- Job: hold up a cross bar that carries the load deck of a 100 kg transport robot.
- It stands on a frame rail, a steel tube 25 mm wide. The rail's top is the datum.
- The cross bar is steel, 6 mm thick and 30 mm high. It lies flat against the post's front face, from 85 to 115 mm above the rail.
- The deck's ribs rest on the bar at 115 mm and must touch nothing else.
- Worst load: 1.2 kN down through the bar, if one post takes deck and payload alone.
- Rail and bar belong to one welded frame of mild steel, which stands near damp floors. Yearly need: 800.

A short strut with an off-centre load suits square tube: 25 x 25 x 2 mm in S235, sawn square and welded at both joints. Its width matches the rail's, so the side walls stand over the rail's walls, and the front and rear walls cross its top.

The length is 110 mm. The top ends 5 mm below the ribs, so only the cross bar sets the deck's height and the saw's tolerance doesn't matter. The bar still overlaps the post by 25 mm, enough for a seam down each side.

The bar's middle lies 12.5 + 3 = 15.5 mm ahead of the post's axis. 1.2 kN there bends the post with 18.6 N m, about 15 MPa, and presses it with about 7 MPa. Together that is 22 MPa, far below the steel's 235. A thinner wall would carry it too, but 2 mm is easier to weld to a 6 mm bar without burning through.

The part in build123d (millimetres):

```python
"""Inner post."""

from build123d import *

DECK_Z = 220
SKIN = 2  # the deck's sheet, on top of the ribs
PLATE_Z = 30
PLATE_T = 3
PLATE_TOP = PLATE_Z + PLATE_T
TUBE, TUBE_WALL, TUBE_R = 25, 2, 3
RAIL_H = 50
RAIL_TOP = PLATE_TOP + RAIL_H
RIB_H = 20
RIB_Z = DECK_Z - SKIN - RIB_H
POST_TOP = RIB_Z - 5
plane = Plane.XY
w = TUBE
h = TUBE
length = POST_TOP - RAIL_TOP

with BuildPart() as tube:
    with BuildSketch(plane):
        RectangleRounded(w, h, TUBE_R)
        RectangleRounded(w - 2 * TUBE_WALL, h - 2 * TUBE_WALL, TUBE_R - TUBE_WALL, mode=Mode.SUBTRACT)
    extrude(amount=length)

result = tube.part
```
